Three disc springs, 6 mm outside and 3.2 mm bore, preload a piezo actuator with 75 N, at worst 175 N. The first is centred by another piece. Yours separates it from the other two and centres those.

Datum is the plane where the first disc's outer rim presses on your piece. In front of your piece come two discs, each 0.47 mm high when free and 0.40 mm when loaded; the nearer one also bears with its rim. Then comes a loose ring, 3.2 mm bore and about 0.5 mm thick, which is ground to take up length. All of these must stay centred while the springs are still free, because they are stacked by hand on an upright unit. Beyond the ring is a fixed lip with a 3.5 mm hole, which you may enter.

A 2.2 mm stem runs through the middle and moves by up to 0.036 mm. The surrounding bore is 6.3 mm. Whatever separates the discs may be up to 0.6 mm thick. High vacuum, non-magnetic, ten a year.

Both neighbouring discs press with their rims at the same diameter, so a flat flange between them is squeezed and hardly bent. Half a millimetre is enough. I make it 6 mm across, to support the rims fully and still clear the bore.

The hub is 3.1 mm across, for discs and ring with 3.2 mm bores. Its length follows from stacking by hand: two free discs and the ring measure 2 x 0.47 + 0.5 = 1.44 mm, so a 1.5 mm hub holds them all until the housing closes. Once the springs are loaded, the hub reaches 0.2 mm into the lip's hole, with 0.2 mm of room all round. Its end tapers slightly, so the discs drop on easily.

A 2.3 mm bore passes the stem with 0.1 mm of play.

Titanium grade 2 is non-magnetic. The guide is turned, parted off, and ground on the back, so that the first disc bears on a flat face.

The part in build123d (millimetres):

```python
"""Spring guide."""

from build123d import *

LEAD_IN, EDGE = 0.3, 0.1  # length of the taper at the hub's end, and its depth a side
STEP_D = 3.1
DISC_D = 6
GUIDE_T, GUIDE_BORE = 0.5, 2.3
GUIDE_HUB_L = 1.5


def outline(*corners):
    """A closed half section through corners (x, diameter), or (x, diameter, radius) where one is rounded. Profiles run from rear to front."""
    with BuildSketch() as section:
        Polygon(*[(x, d / 2) for x, d, *_ in corners], align=None)
        for x, d, *radius in corners:
            if radius:
                fillet(section.vertices().sort_by_distance((x, d / 2, 0))[0], radius[0])
    return section.sketch


GUIDE_PROFILE = [(0, DISC_D), (GUIDE_T, DISC_D), (GUIDE_T, STEP_D), (GUIDE_T + GUIDE_HUB_L - LEAD_IN, STEP_D), (GUIDE_T + GUIDE_HUB_L, STEP_D - 2 * EDGE)]

with BuildPart() as guide:
    revolve(outline((0, GUIDE_BORE), *GUIDE_PROFILE, (GUIDE_T + GUIDE_HUB_L, GUIDE_BORE)), Axis.X)

result = guide.part
```
